Two linear actuators in a floor scrubber, one for the brushes and one for the squeegee, hang from a pin above the chassis. Design one support that serves both.

Datum: the pin's centre.
- The pin is 8 mm. The actuator's forked eye is 5.6 mm wide inside, open at the top, and its throat ends 13 mm below the pin.
- From 18 mm below the pin down, the actuator's body fills 20 mm to the front and to the rear. It tilts up to 1 degree to the rear and 6.5 degrees to the front.
- The chassis top is 102 mm below, with two M6 threads 30 mm to one side, 32 and 50 mm to the rear.
- The load is 750 N rated and 900 N at stall, straight down.

Indoors, some splashing. We need 400 a year.

The actuator occupies the space right under its own pin, so the support has to stand behind it and reach over. A 5 mm S355MC plate, laser cut, bent once for its foot and powder coated, does this in one piece and slips into the 5.6 mm fork.

The column starts 24 mm behind the pin, 4 mm clear of the body; a 1 degree tilt uses up about 2 mm of that. It is 34 mm deep. At stall, 900 N × 41 mm on 5 × 34 mm gives 38 MPa in bending and 5 in compression, far below yield.

The head's lower edge lies 9 mm under the pin, 4 mm short of the fork's throat, and the inner corner has a 3 mm radius. The web stands in line with the pin, so the load doesn't twist it. The foot turns sideways to both M6 screws, and there the same 36.9 N m does twist it. Where the bend runs out, 5 × 34 mm takes about 144 MPa in shear and 54 MPa in bending (900 N × 8.5 mm), together equivalent to 255 MPa. S235 yields at 235 MPa, so a foot of that steel would be about 8% over yield at stall. That is why the plate is S355MC: it yields at 355 MPa, 1.4 times the stress at stall, and takes the bend's 6 mm inside radius with ease.

The part in FreeCAD (millimetres):

```python
"""Actuator tower. Its head lies in the fork of an actuator, whose axis is z.
The origin lies on the chassis top, 102 mm under the pin's centre; y points to the rear."""

import math

import FreeCAD as App
import Part
from FreeCAD import Vector


def bore(shape, points, axis, d, depth=12):
    """Drills through a thin wall at each point."""
    drills = [Part.makeCylinder(d / 2, 2 * depth, p - axis * depth, axis) for p in points]
    return shape.cut(drills)


CHASSIS_Z = 205
CHASSIS_T = 12
CHASSIS_TOP = CHASSIS_Z + CHASSIS_T
JACK_TOP = 319
TAB_T = 5  # S355MC: at stall, the twist in the foot is too much for S235
TOWER_BOLTS = [(30, 32), (30, 50)]


def bent_sheet(x_end, z_end, y, t, r, width):
    """A strip with a foot along x and a wall up z, with the inside radius r.
    The wall's middle lies on x = 0, the foot's underside on z = 0."""
    cx, cz = t / 2 + r, t + r  # centre of the bend

    def bend(start, radius, end):
        k = radius * math.sqrt(0.5)
        return Part.Arc(start, Vector(cx - k, y, cz - k), end).toShape()

    foot_outer, foot_inner = Vector(cx, y, 0), Vector(cx, y, t)
    wall_outer, wall_inner = Vector(-t / 2, y, cz), Vector(t / 2, y, cz)
    outline = Part.Wire([
        Part.makeLine(Vector(x_end, y, 0), foot_outer),
        bend(foot_outer, r + t, wall_outer),
        Part.makeLine(wall_outer, Vector(-t / 2, y, z_end)),
        Part.makeLine(Vector(-t / 2, y, z_end), Vector(t / 2, y, z_end)),
        Part.makeLine(Vector(t / 2, y, z_end), wall_inner),
        bend(wall_inner, r, foot_inner),
        Part.makeLine(foot_inner, Vector(x_end, y, t)),
        Part.makeLine(Vector(x_end, y, t), Vector(x_end, y, 0)),
    ])
    return Part.Face(outline).extrude(Vector(0, width, 0))


height = JACK_TOP - CHASSIS_TOP
tower = bent_sheet(41, height + 24, -12, TAB_T, 6, 70)

# Side outline, with a radius of 3 in the inner corner
corner_r = 3
corner_y, corner_z = 24, height - 9
k = corner_r * (1 - math.sqrt(0.5))
arc_start = Vector(-60, corner_y - corner_r, corner_z)
arc_mid = Vector(-60, corner_y - k, corner_z - k)
arc_end = Vector(-60, corner_y, corner_z - corner_r)
side = Part.Wire([
    Part.makePolygon([
        arc_end,
        Vector(-60, 24, -1),
        Vector(-60, 58, -1),
        Vector(-60, 58, height + 10),
        Vector(-60, 44, height + 24),
        Vector(-60, -12, height + 24),
        Vector(-60, -12, height - 9),
        arc_start,
    ]),
    Part.Wire([Part.Arc(arc_start, arc_mid, arc_end).toShape()]),
])
tower = tower.common(Part.Face(side).extrude(Vector(120, 0, 0)))

tower = bore(tower, [Vector(0, 0, height)], Vector(1, 0, 0), 8.2)
tower = bore(tower, [Vector(x, y, 0) for x, y in TOWER_BOLTS], Vector(0, 0, 1), 6.6)

result = tower.removeSplitter()
Part.show(result)
```
